- Links the folding back of a toy robot to its right shoulder, so that the arm swings in as the body folds.
- Datum: centre of the shoulder's ball, with the robot standing; mm.
- Back's ball: 18.3 behind, 1.6 inboard and 3.5 above.
- Both balls are steel, 4.4 across, on studs screwed into plastic. The shoulder's stud is upright and the back's lies crosswise. Each has a 3.6 flange, and its seat lies 3.6 from the ball's centre.
- As the body folds, the rod turns round both studs and tilts up to 12 degrees on them.
- Push and pull: the shoulder yields at up to 0.35 N m, with at least 7.5 of leverage, so 47 N.
- It must not come off when a child pulls the arm.
- 100,000 a year; no grease.

The two studs stand at right angles, so the rod has two like eyes, one turned a quarter against the other, 18.7 mm apart. Nylon slides on steel without grease and is tough enough for thin eyes.

A snap-in socket would need an undercut and could snap out again. Here each eye is an open cup with one lip, 3.8 mm across. The stud's 3.6 mm flange passes through it; the 4.4 mm ball doesn't. Once the stud is screwed home, the eye is trapped between ball and seat. The mould shuts off at the lip, so its cores draw straight out, and two side cores form the second eye.

Each eye ends 1 mm short of the stud's seat, which leaves room for the 12 degree tilt. It is 7.2 mm across, with 1.35 mm of wall round the ball. The shank between the eyes is 3 × 3 mm: 47 N gives 5 MPa, and so short a bar won't buckle.

CAD program (FreeCAD, mm):

```python
"""Shoulder rod right. The origin is the shoulder's ball, and x runs along the rod to the back's ball; in the standing robot this line rises 11 degrees to the rear."""

import math
import FreeCAD as App
import Part
from FreeCAD import Vector

DECK_PIVOT = (-48, 100)
LIFT_BAR = 108
CHEST_PIVOT = (DECK_PIVOT[0], DECK_PIVOT[1] + LIFT_BAR)
SHOULDER = (-66, 32)
SHOULDER_CRANK, SHOULDER_CRANK_ANGLE, BALL_Z = 9.7, -33, 198
DECK_BALL, BALL_D, BALL_RISE = (CHEST_PIVOT[0] - 5, 38.5, CHEST_PIVOT[1] - 6.5), 4.4, 3.6
ROD_T, ROD_EYE, ROD_LIP = 3, 7.2, 1.2
LEVER_BALL = (SHOULDER[0] + SHOULDER_CRANK * math.sin(math.radians(SHOULDER_CRANK_ANGLE)), SHOULDER[1] + SHOULDER_CRANK * math.cos(math.radians(SHOULDER_CRANK_ANGLE)), BALL_Z)
ROD_L = math.dist(LEVER_BALL, DECK_BALL)


def make_shoulder_rod_left():
    """Two like eyes at right angles. Each is an open cup with one lip, so that its cores draw straight out; the stud is screwed through it, and the ball holds the lip."""
    seat, rim = BALL_D / 2 + 0.05, ROD_EYE / 2
    lip = Vector(math.sqrt(seat**2 - ROD_LIP**2), -ROD_LIP, 0)
    outline = Part.makePolygon([
        Vector(seat, 0, 0),
        Vector(seat + 0.05, 1.8, 0),
        Vector(rim - 0.05, 1.8, 0),
        Vector(rim, -ROD_LIP, 0),
        Vector(rim - 0.05, 1 - BALL_RISE, 0),
        Vector(seat, 1 - BALL_RISE, 0),
        lip,
    ])
    half = math.asin(ROD_LIP / seat) / 2
    arc = Part.Arc(lip, Vector(seat * math.cos(half), -seat * math.sin(half), 0), Vector(seat, 0, 0))
    profile = Part.Face(Part.Wire(outline.Edges + [arc.toShape()]))
    eye = profile.revolve(Vector(0, 0, 0), Vector(0, 1, 0), 360)

    shoulder_eye = eye.rotated(Vector(0, 0, 0), Vector(1, 0, 0), 90)
    back_eye = eye.rotated(Vector(0, 0, 0), Vector(1, 0, 0), 180).translated(Vector(ROD_L, 0, 0))
    rod = Part.makeBox(ROD_L - 2 * 2.6, ROD_T, ROD_T, Vector(2.6, -ROD_T / 2, -ROD_T / 2))
    return rod.multiFuse([shoulder_eye, back_eye]).removeSplitter()


result = make_shoulder_rod_left().mirror(Vector(0, 0, 0), Vector(0, 1, 0))
Part.show(result)
```
